- Forms a quarter of a turntable disc's outer wall, on the two sides that no rail crosses.
- Datum: the disc's axis, and the underside of its webs.
- Below: a flat roller track, 1,445 to 1,570 mm radius, 22 mm thick where the rollers run. The fixed rollers are centred at 1,510 mm radius.
- Above: a top plate of 1,575 mm radius, its underside at 160 mm.
- Ends: meet the neighbouring quarters at 45° to the rails.
- Load: cart wheels stand just beyond its ends, and up to 50 kN of one may reach a roller under this part. Rollers are up to 1.49 m apart.
- 40 a year, indoors.

The roller's force should go straight up, so the wall stands with its mean radius at 1,510 mm, exactly over the roller centres. Off to one side, it would bend the track.

I use 12 mm S235. Directly over a roller, 50 kN spreads through the 22 mm track to about 44 mm of wall: 50,000/(12 × 44) = 95 MPa. Between rollers the wall works as the web of a beam, with the track and top plate as flanges. The same 50 kN on 12 × 160 mm is 26 MPa in shear.

The blank is a plain strip about 2,372 mm long, laser-cut and rolled to 1,504 mm inside. A quarter circle keeps that length easy to handle, and no rail passes here, so it needs no notches.

The model, in CadQuery:

```python
"""Side rim."""

import math
import cadquery as cq

PROUD = 5  # of the rail heads over disc, kerb and floor, so that the treads touch nothing else
TOP_T = 25
DISC_DEPTH = 190
DISC_RIM_T = 12
DISC_WEB_H = DISC_DEPTH - PROUD - TOP_T
ROLLER_R = 1510
DISC_RIM_R = ROLLER_R - DISC_RIM_T / 2  # inside; the rim stands right over the rollers


def polar(r, angle):
    return r * math.cos(math.radians(angle)), r * math.sin(math.radians(angle))


rim = (
    cq.Workplane("XY")
    .moveTo(*polar(DISC_RIM_R, -45))
    .lineTo(*polar(DISC_RIM_R + DISC_RIM_T, -45))
    .threePointArc((DISC_RIM_R + DISC_RIM_T, 0), polar(DISC_RIM_R + DISC_RIM_T, 45))
    .lineTo(*polar(DISC_RIM_R, 45))
    .threePointArc((DISC_RIM_R, 0), polar(DISC_RIM_R, -45))
    .close()
    .extrude(DISC_WEB_H)
)

result = rim
```
